This piece turns on a welding robot's base and carries its shoulder. Datum: waist axis and floor; x forward, y left, mm.
- Waist reducer, seat z=200: spigot 182, eight M10 on 204. Above it: gear 164 across to z=240, bearing 78 to z=251, seal 72 to z=262.
- Waist motor on z=270, 102 out at 112.5°: pilot 95, four M8 on 115.
- Shoulder axis x=170, z=500. Reducer seat y=−42: spigot 150, twelve M8 on 167. Motor face y=20: pilot 95, four M8 on 115; behind it shaft seal 47, y=5 to 12.
- Shoulder stop on y=−78, (x,z): M12 (112,378), (100,346), (146,344); 16 mm dowels (89,396), (174,340).
- Stop pin 22, x=175, hanging from z=230; up to 32 kN.
- On z=270, M5 (x,y): hood (−74,−37), (14,41), (23,−116); cable clamp (12,−61), (21,−42).
- Grease inlet M10×1 to each reducer, on its motor's side.
- Shoulder peak 1,500 N m.
- Lifting: 190 kg, centre x=151, z=453, three M12 eyes.
- 300 yearly.

Two gear housings at right angles have to stay true to each other, so I make them one casting. Ductile iron also stands the blow at the stop pin. It is cast on its side, with cores for gear chamber and column, and milled from five sides; from the sixth, the front, only the set screw's hole is drilled and tapped.

A low drum encloses the waist gears. From its front a column leans forward to the shoulder barrel. The column's pocket opens toward the shoulder motor's side and leaves a wall of 18 to 20 mm on the reducer's side, where the arm hangs. At z = 340 the section modulus is about 170 cm³, the stop's pad left out, so the 1,500 N m peak gives 9 MPa. Stiffness and casting set the walls, not strength.

A nose 48 mm wide in front holds the stop pin in a socket 45 mm deep, with a set screw so that a bent pin can be changed.

Two lifting eyes go into a solid block at the back, x = −180, and one on a boss over the shoulder, x = 170. The centre of gravity lies between them.

CAD program (build123d, mm):

```python
"""Turret."""

import math
from typing import NamedTuple
from build123d import *

PX, NX, PY, NY, PZ, NZ = (1, 0, 0), (-1, 0, 0), (0, 1, 0), (0, -1, 0), (0, 0, 1), (0, 0, -1)
CENTRE = [(0, 0)]
CUT = Mode.SUBTRACT
PITCH = {3: 0.5, 4: 0.7, 5: 0.8, 6: 1, 8: 1.25, 10: 1.5, 12: 1.75, 16: 2}  # ISO 261, coarse


def facing(origin, out, x=None):
    """A place on a face, with z pointing out of the metal."""
    return Plane(origin, x_dir=x or (PY if out in (PX, NX) else PX), z_dir=out).location


def polar(r, angle):
    return r * math.cos(math.radians(angle)), r * math.sin(math.radians(angle))


def circle_of(pcd, count, start=0):
    return [polar(pcd / 2, start + 360 * k / count) for k in range(count)]


def grid(xs, ys):
    return [(x, y) for x in xs for y in ys]


def both(v):
    return -v, v


class Holes(NamedTuple):
    """Like holes in one face. kind: drill (through), blind (drilled), flat (flat floor), ream (through), dowel (reamed, blind), tap (blind), tap through."""
    on: Location
    at: list
    d: float
    depth: float
    kind: str = "drill"
    fine: float = 0

    @property
    def pitch(self):
        return self.fine or PITCH[self.d]

    def places(self, lift=0):
        return [self.on * Pos(x, y, lift) for x, y in self.at]

    def threads(self):
        return [{"male": False, "d": self.d, "pitch": self.pitch, "from": tuple(a.position), "to": tuple(b.position)} for a, b in zip(self.places(), self.places(-self.depth))]


class Bore(NamedTuple):
    """A stepped bore: (diameter, depth from the face, lead-in chamfer) for each step."""
    on: Location
    steps: list


class Slot(NamedTuple):
    """A slot for a key, along the x of a face, from the centre of its round end out through an edge."""
    on: Location
    start: float
    end: float
    depth: float = 4


class Reducer(NamedTuple):
    """A bought reducer. z runs from its output face toward the motor."""
    out_d: float
    body_d: float
    flange_d: float
    flange: tuple
    length: float
    case_at: list
    case_m: int
    out_at: list
    out_m: int
    out_depth: float
    grease_way: tuple = ()  # radius and angle at which its grease room opens in the output face

    @property
    def out_holes(self):
        return Holes(facing((0, 0, 0), NZ), self.out_at, self.out_m, self.out_depth, "flat")


class Servo(NamedTuple):
    """A bought AC servo. z runs from its flange face toward the encoder. power and signal: the mouths of its two sockets."""
    frame: float
    length: float
    pilot: float
    pcd: float
    m: int
    shaft: float
    reach: float
    key: float
    plate: float
    end_thread: tuple
    power: Location
    signal: Location
    socket_foot: tuple = ()  # half width, z from and to, height over the axis

    @property
    def at(self):
        return circle_of(self.pcd, 4, 45)

    @property
    def end_hole(self):
        return Holes(facing((0, 0, -self.reach), NZ), CENTRE, *self.end_thread, "flat")


SHOULDER_X, SHOULDER_Z = 170, 500
FLOOR = Location()
SIDE = facing((0, 0, 0), NY)  # sketches on it have the link's x and z
END = facing((0, 0, 0), PX)  # sketches on it have the link's y and z
STOCK = 3  # on cast faces that are machined
DRAFT = 2
PRINT = 28  # how far a core reaches into the mould
LEAD = 0.5  # lead-in chamfer of seats
SLIP = 0.02  # on a hole or slot that slides over a dowel or key
KEY = 6  # at an axis' zero a slot in each of its two links takes one 6 mm setting key
CLIP_LIFT = 2.1  # from a loop clamp's seat to its bundle
HOLLOW = Reducer(150, 182, 222, (28, 48), 68, circle_of(204, 8, 22.5), 10, circle_of(116, 9), 10, 20, (64, 140))  # size 50C, at the waist
SHOULDER = Reducer(130, 150, 183, (24, 42), 70, circle_of(167, 12, 15), 8, circle_of(104, 12, 15), 10, 20, (30, 90))  # size 60N
KW_1000 = Servo(100, 164, 95, 115, 8, 19, 45, 6, 10, (6, 16), Pos(66, 0, 112), Pos(20, 0, 176), (13, 74, 100, 79))
KW_1500 = Servo(100, 183, 95, 115, 8, 19, 45, 6, 10, (6, 16), facing((68, 0, 60), PX), facing((54, 0, 165), PX), (14, 46, 74, 56))
PILOT_HIGH = 3
MODULE = 2
PINION_TEETH = 22
CENTRE_TEETH = 80
PINION_X = MODULE * (PINION_TEETH + CENTRE_TEETH) / 2
MOTOR_Z = 118  # the hollow reducer's motor, from the output face
BEARING = (60, 78, 10)  # 61812
BEARING_SEAT = BEARING[1] + 0.02
CASE_SEAT = facing((0, 0, HOLLOW.flange[1]), NZ)
MOTOR_SEAT = Pos(PINION_X, 0, MOTOR_Z)
GEAR_CHAMBER = Bore(CASE_SEAT, [(HOLLOW.body_d, 22, 1), (168, 42, 0), (BEARING_SEAT, 51, LEAD), (72, 62, LEAD), (54, 71, 0)])
O_GROOVE = (2, 3.4)
PINION_WELL = Bore(MOTOR_SEAT, [(KW_1000.pilot, PILOT_HIGH + O_GROOVE[0], LEAD), (56, 56, 0)])  # an O-ring lies under the motor's pilot
CASE_TAPS = Holes(CASE_SEAT, HOLLOW.case_at, HOLLOW.case_m, 18, "tap")
MOTOR_TAPS = Holes(MOTOR_SEAT, KW_1000.at, KW_1000.m, 17, "tap")
BASE_R = 152
DECK = (136, 156)
WAIST_Z = DECK[1] - 4
WAIST_UNIT = Pos(0, 0, WAIST_Z) * Rot(0, 0, 112.5)
WAIST_CLIP = (31, 28, 6)  # the loop clamp at each end of the waist's free length: bundle, from there to its screw, thread
CLIP_FOOT_AT = grid([19], (-22, -1))
STOP_R = 175
WAIST_PIN = (22, 98)
TURRET_R, TURRET_Z, TURRET_TOP = BASE_R, WAIST_Z + HOLLOW.flange[1], WAIST_Z + MOTOR_Z
RIM_TOP, RIM_TAIL, RIM_TANGENT = 216, 24, 120  # the rim leaves its circle at this angle, and runs out to the tail
DRUM_STEP, DRUM_R = (145, 228), (140, 137)  # the step over the rim: radius and top; the drum at its foot and its top
TURRET_FACED = (-123, 44, -146, 180)  # x and y limits of the machined top
MOTOR_PAD = [(-120, 0), (44, 0), (40, 66), (-6, 174), (-115, 130)]
TAIL_BACK, TAIL_TOP, TAIL_WIDE = -180, 335, 140  # the raised block behind the drum, which takes the two rear lifting eyes
TAIL = [(-112, 204), (-171, 204), (TAIL_BACK, 280), (TAIL_BACK, TAIL_TOP), (-134, TAIL_TOP)]
LIFT_SEATS = Holes(facing((TAIL_BACK, 0, 305), NX), grid(both(40), [0]), 32, 3, "flat")  # for two M12 swivel lifting eyes
LIFT_TAPS = Holes(LIFT_SEATS.on * Pos(0, 0, -LIFT_SEATS.depth), LIFT_SEATS.at, 12, 22, "tap")
COLUMN = [(210, 52, 136, -62, 62), (275, 64, 162, -70, 50), (340, 68, 198, -72, 34), (405, 70, 236, -72, 22), (470, 78, 260, -72, 16)]  # z, x from and to, y from and to
COLUMN_POCKET = [(82, 284), (150, 284), (206, 384), (84, 400)]
JOINT_Y = -78
SHOULDER_R, SHOULDER_MOTOR_Y = 101, 20
SHOULDER_RIM = facing((SHOULDER_X, JOINT_Y, SHOULDER_Z), NY)
SHOULDER_MOTOR = facing((SHOULDER_X, SHOULDER_MOTOR_Y, SHOULDER_Z), PY, PZ)
SHOULDER_BORE = Bore(SHOULDER_RIM, [(185, 36, 0), (SHOULDER.body_d, 66, 1), (130, 74, 0)])
SHOULDER_TAPS = Holes(SHOULDER_RIM * Pos(0, 0, -36), SHOULDER.case_at, SHOULDER.case_m, 19, "tap")
SHOULDER_PILOT = Bore(SHOULDER_MOTOR, [(KW_1500.pilot, 4, LEAD), (47, 15, LEAD), (36, 28, 0)])
SHOULDER_MOTOR_TAPS = Holes(SHOULDER_MOTOR, KW_1500.at, KW_1500.m, 17, "tap")
LIFT_BOSS, LIFT_BOSS_Y, LIFT_BOSS_TOP = 44, -16, 613  # for the third lifting eye: the folded arm's centre of gravity lies between it and the rear two
FRONT_LIFT_SEAT = Holes(Pos(SHOULDER_X, LIFT_BOSS_Y, LIFT_BOSS_TOP), CENTRE, LIFT_SEATS.d, LIFT_SEATS.depth, "flat")
FRONT_LIFT_TAP = Holes(FRONT_LIFT_SEAT.on * Pos(0, 0, -LIFT_SEATS.depth), CENTRE, LIFT_TAPS.d, LIFT_TAPS.depth, "tap")
STOP_PAD = [(-98, -88), (-50, -88), (50, -152), (38, -181), (-98, -174)]  # from the shoulder axis
STOP_TAPS = Holes(SHOULDER_RIM, [(-58, -122), (-70, -154), (-24, -156)], 12, 26, "tap through")
STOP_DOWELS = Holes(SHOULDER_RIM, [(-81, -104), (4, -160)], 16, 18, "dowel")
SHOULDER_GREASE = Holes(SHOULDER_MOTOR, [(0, 59)], 10, 25, "tap through", 1)  # inlet
TURRET_UNDER = facing((0, 0, TURRET_Z), NZ)
PIN_MOUTH_Z, STOP_NOSE = 230, (48, 290)  # the pin is free to bend over 35 above the base's stop lug, whose top is at z = 195; the width and top of the nose that holds it
WAIST_STOP = Holes(facing((STOP_R, 0, PIN_MOUTH_Z), NZ), CENTRE, WAIST_PIN[0], 45, "dowel")
WAIST_STOP_SEAT = Holes(WAIST_STOP.on * Pos(0, 0, 4), CENTRE, 32, 4, "flat")
PIN_GROOVE = (18, 26, 34)  # for the set screw, from the socket's mouth
PIN_TAP = Holes(facing((STOP_R + STOP_NOSE[0] / 2, 0, PIN_MOUTH_Z + sum(PIN_GROOVE[1:]) / 2), PX), CENTRE, 8, 14, "tap through")
TURRET_ZEROS = [Slot(TURRET_UNDER * Rot(0, 0, -45), 142, 158), Slot(SHOULDER_RIM, 90, 108)]
WAIST_GREASE = Holes(Pos(0, 0, TURRET_TOP), [(-70, -16)], 10, 29, "tap through", 1)  # inlet
HOOD_TAPS = Holes(Pos(0, 0, TURRET_TOP), [(-74, -37), (14, 41), (23, -116)], 5, 10, "tap")
TURRET_CLIP_TAPS = Holes(HOOD_TAPS.on * Rot(0, 0, -25) * Pos(WAIST_CLIP[0] / 2 + CLIP_LIFT, -WAIST_CLIP[1]), CLIP_FOOT_AT, 5, 10, "tap")  # the clamp grips the harness on the waist axis


def outline(points, radius=0):
    clockwise = sum(a[0] * b[1] - a[1] * b[0] for a, b in zip(points, points[1:] + points[:1])) < 0
    with BuildSketch() as sketch:
        with BuildLine():
            Polyline(*(points[::-1] if clockwise else points), close=True)
        make_face()
        if radius:
            fillet(sketch.vertices(), radius)
    return sketch.sketch


def oblong(x0, x1, y0, y1, radius=0):
    return outline([(x0, y0), (x1, y0), (x1, y1), (x0, y1)], radius)


def discs(d, at=CENTRE):
    with BuildSketch() as sketch:
        with Locations(*at):
            Circle(d / 2)
    return sketch.sketch


def slab(sketch, z0, z1, on=FLOOR, taper=0, mode=Mode.ADD):
    """Extrudes a sketch from z0 to z1 of a place; with taper it narrows toward z1."""
    way = Plane(on).z_dir * math.copysign(1, z1 - z0)
    faces = [face if face.normal_at().dot(way) > 0 else -face for face in sketch.moved(on * Pos(0, 0, z0)).faces()]
    extrude(faces, amount=abs(z1 - z0), taper=taper, mode=mode)


def drafted(sketch, z0, z1, on=FLOOR, taper=DRAFT):
    """Extrudes a sketch both ways from the parting, with draft."""
    slab(sketch, 0, z0, on, taper)
    slab(sketch, 0, z1, on, taper)


def rod(d, z0, z1, on=FLOOR, at=CENTRE, mode=Mode.ADD):
    slab(discs(d, at), z0, z1, on, mode=mode)


def spin(profile, on=FLOOR, rounds=(), mode=Mode.ADD):
    """Revolves (radius, z) points about the z of a place. rounds: (index of a corner, radius)."""
    with BuildSketch() as half:
        add(outline(profile))
        for corner, radius in rounds:
            fillet(half.vertices().sort_by_distance((*profile[corner], 0))[0], radius)
    revolve(half.sketch.moved(on * Rot(90, 0, 0)), Axis(on.position, Plane(on).z_dir), mode=mode)


def roof(low, high, on, reach=300):
    """Gives draft to the two faces at y = low and y = high of a place, whose x is the pull."""
    fall = reach * math.tan(math.radians(1.2))
    slab(outline([(0, low), (reach, low + fall), (reach, high - fall), (0, high), (-reach, high - fall), (-reach, low + fall)]), -1000, 1000, on, mode=Mode.INTERSECT)


def drill(*patterns, at=FLOOR):
    """Cuts hole patterns. A blind thread's core hole goes three pitches deeper, a blind reamed hole's 2 deeper."""
    for holes in patterns:
        rod(holes.d, 0, -holes.depth, at * holes.on, holes.at, CUT)
        if holes.kind == "tap":
            rod(holes.d - holes.pitch, 0, -holes.depth - 3 * holes.pitch, at * holes.on, holes.at, CUT)
        if holes.kind == "dowel":
            rod(holes.d - 0.3, 0, -holes.depth - 2, at * holes.on, holes.at, CUT)


def long_hole(x0, x1, wide):
    with BuildSketch() as sketch:
        SlotCenterPoint(((x0 + x1) / 2, 0), (x1, 0), wide)
    return sketch.sketch


def keyway(*slots):
    for on, start, end, depth in slots:
        slab(long_hole(start, end, KEY + SLIP), 0, -depth, on, mode=CUT)


def bore(*bores, at=FLOOR):
    for on, steps in bores:
        profile, top = [(0, 0)], 0
        for d, depth, lead in steps:
            profile += [(d / 2 + lead, -top), (d / 2, -top - lead)][:2 if lead else 1] + [(d / 2, -depth)]
            top = depth
        spin(profile + [(0, -top)], at * on, mode=CUT)


def face_off(on, d=1000, at=CENTRE, high=12):
    """Takes the stock off a cast face."""
    rod(d, 0, high, on, at, CUT)


def level(part, on, z):
    """The edges that lie at a height of a place."""
    plane = Plane(on)
    return [e for e in part.edges() if all(abs(plane.to_local_coords(e @ t).Z - z) < 0.01 for t in (0, 0.3, 0.7))]


def link_section(x0, x1, y0, y1, parting, radius):
    """A rounded section whose flanks lean in from the parting."""
    lean0, lean1 = (abs(y - parting) * math.tan(math.radians(3)) for y in (y0, y1))
    with BuildSketch() as sketch:
        add(outline([(x0, parting), (x0 + lean0, y0), (x1 - lean0, y0), (x1, parting), (x1 - lean1, y1), (x0 + lean1, y1)]))
        fillet([v for v in sketch.vertices() if abs(v.Y - parting) > 1], radius)
    return sketch.sketch


def turret_rim(r):
    """A circle that runs out on two tangents to the tail."""
    (x, y), back = polar(r, RIM_TANGENT), -r - RIM_TAIL
    half = y + (x - back) / math.tan(math.radians(RIM_TANGENT))
    with BuildSketch() as sketch:
        with BuildLine():
            ThreePointArc((x, -y), (r, 0), (x, y))
            Polyline((x, y), (back, half), (back, -half), (x, -y))
        make_face()
        fillet(sketch.vertices().group_by(Axis.X)[0], 10)
    return sketch.sketch


def turret_tail():
    with BuildPart() as tail:
        drafted(outline(TAIL, 8), *both(TAIL_WIDE / 2), SIDE, 1.2)
        fillet([e for y in both(TAIL_WIDE / 2) for e in level(tail, SIDE, y)], 5)
    return tail.part


def turret_casting():
    low, top = TURRET_Z - 5.5, TURRET_TOP + 5.5
    step_r, step_top = DRUM_STEP
    with BuildPart() as turret:
        loft([turret_rim(TURRET_R - inset).moved(Pos(0, 0, z)) for inset, z in ((0, low), (0, RIM_TOP - 3), (3, RIM_TOP), (30, RIM_TOP + 4))], ruled=True)
        spin([(0, TURRET_Z), (step_r, TURRET_Z), DRUM_STEP, (DRUM_R[0], step_top + 3), (DRUM_R[1], top), (0, top)], rounds=[(2, 4), (3, 5)])
        slab(outline(MOTOR_PAD), low, top)
        fillet([e for e in turret.edges().filter_by(Axis.Z) if e.center().Y > 125 and e.length > 80], 12)
        roof(low, top, END)
        drafted(oblong(120, STOP_R + STOP_NOSE[0] / 2, PIN_MOUTH_Z - STOCK, STOP_NOSE[1], 4), *both(STOP_NOSE[0] / 2), SIDE)
        add(turret_tail())
        loft([link_section(x0, x1, y0, y1, 0, 14).moved(Pos(0, 0, z)) for z, x0, x1, y0, y1 in COLUMN])
        barrel = SIDE * Pos(SHOULDER_X, SHOULDER_Z)
        rim, back = STOCK - JOINT_Y, -SHOULDER_MOTOR_Y - STOCK
        spin([(0, back), (SHOULDER_R, back), (SHOULDER_R + 2, 0), (SHOULDER_R, rim), (0, rim)], barrel * Rot(0, 0, 90), [(1, 10)])
        slab(outline(STOP_PAD, 8), 0, rim, barrel, DRAFT)
        drafted(oblong(*both(LIFT_BOSS / 2), 0, LIFT_BOSS_TOP - SHOULDER_Z, 4), *(side - LIFT_BOSS_Y for side in both(LIFT_BOSS / 2)), barrel)
        spin([(0, rim), (89.5, rim), (88, 45), (72, 45), (70.5, 15), (0, 15)], barrel, mode=CUT)
    return turret.part


def column_core():
    with BuildPart() as core:
        drafted(outline(COLUMN_POCKET, 16), -50 - PRINT, 52, SIDE)
        fillet(level(core, SIDE, 52), 8)
    return core.part


with BuildPart() as turret:
    add(turret_casting())
    add(column_core(), mode=CUT)
    face_off(TURRET_UNDER)
    slab(oblong(*TURRET_FACED), TURRET_TOP, TURRET_TOP + 10, mode=CUT)
    face_off(SHOULDER_RIM, 400)
    face_off(SHOULDER_MOTOR, 2 * SHOULDER_R + 2)
    bore(GEAR_CHAMBER, PINION_WELL, at=WAIST_UNIT)
    drill(CASE_TAPS, MOTOR_TAPS, at=WAIST_UNIT)
    bore(SHOULDER_BORE, SHOULDER_PILOT)
    drill(SHOULDER_TAPS, SHOULDER_MOTOR_TAPS, STOP_TAPS, STOP_DOWELS, SHOULDER_GREASE, WAIST_STOP_SEAT, WAIST_STOP, PIN_TAP, WAIST_GREASE, HOOD_TAPS, TURRET_CLIP_TAPS)
    drill(LIFT_SEATS, LIFT_TAPS, FRONT_LIFT_SEAT, FRONT_LIFT_TAP)
    keyway(*TURRET_ZEROS)

result = turret.part
```
